A pump's inverter box is open on one side, where a service engineer reaches its fuse and fan. We need the cover for that side, 3,000 a year.

Positions are from the opening's lower front corner, y rearwards and z up.

- The side to close is 140 mm long and 181 mm high. Front and rear panels have flat lips there, with M3 nuts at y 10 and 130 mm, each at z 27 and 154 mm.
- The cover must come off by these four screws alone.
- A fan in the roof blows down through a grille with 3,500 mm² open. The air must leave through the cover, through at least the same area, and only after passing a heat sink that stands between z 95 and 145 mm.
- Mains parts lie behind the cover: IP20, earthed through its screws.
- Room air is at 12 to 40 °C.

The panels already provide lips and nuts, so the cover can be a flat sheet without a single bend: 140 × 181 mm, laser-cut from 1.5 mm stainless 304. Bare stainless needs no paint, which would insulate the screws that earth it. Four 3.6 mm holes give the M3 screws 0.3 mm of play a side.

The air leaves through 26 slots of 50 × 3 mm, which open 26 × 148 = 3,850 mm², more than the grille in the roof. They all lie below z 86 mm. The heat sink begins at 95 mm, so air from the roof has to pass it before it finds a way out. A slot 3 mm wide is far too narrow for a finger.

The slots stand in two columns with a 4 mm web between them. Single slots 104 mm long would leave strips about (104 / 50)³ = 9 times as soft, and a push could spread them.

CAD program (FreeCAD, mm):

```python
"""Inverter cover. y and z are from the opening's lower front corner; x runs outwards from the box's opposite wall, so the opening is at x = 112.5."""

import FreeCAD as App
import Part
from FreeCAD import Vector

BOX_W = 114
BOX_D = 140
BOX_H = 181
SHEET = 1.5
TAB_SCREW = 10
SIDE_SCREWS = [[(y, z) for z in (27, BOX_H - 27)] for y in (BOX_D - TAB_SCREW, TAB_SCREW)]  # the cover comes off by these alone

X = Vector(1, 0, 0)


def slot(length, width, depth):
    """Slot along y, centred on the origin and extruded along +x."""
    r = width / 2
    h = length / 2 - r
    outline = Part.Wire([
        Part.LineSegment(Vector(0, -h, -r), Vector(0, h, -r)).toShape(),
        Part.Arc(Vector(0, h, -r), Vector(0, h + r, 0), Vector(0, h, r)).toShape(),
        Part.LineSegment(Vector(0, h, r), Vector(0, -h, r)).toShape(),
        Part.Arc(Vector(0, -h, r), Vector(0, -h - r, 0), Vector(0, -h, -r)).toShape(),
    ])
    return Part.Face(outline).extrude(X * depth)


plate = Part.makeBox(SHEET, BOX_D, BOX_H, Vector(BOX_W - SHEET, 0, 0))
plate = plate.makeFillet(1, [e for e in plate.Edges if abs(e.Length - SHEET) < 1e-6])

# the cutters stand 1 mm proud of the sheet on both sides
x0 = BOX_W - SHEET - 1
depth = SHEET + 2
cuts = [Part.makeCylinder(1.8, depth, Vector(x0, y, z), X) for y, z in SIDE_SCREWS[0] + SIDE_SCREWS[1]]

# air outlet: two columns of 13 slots
vent = slot(50, 3, depth)
for i in range(2):
    for j in range(13):
        cuts.append(vent.translated(Vector(x0, BOX_D / 2 + (i - 0.5) * 54, 48 + (j - 6) * 6)))

result = plate.cut(cuts)
Part.show(result)
```
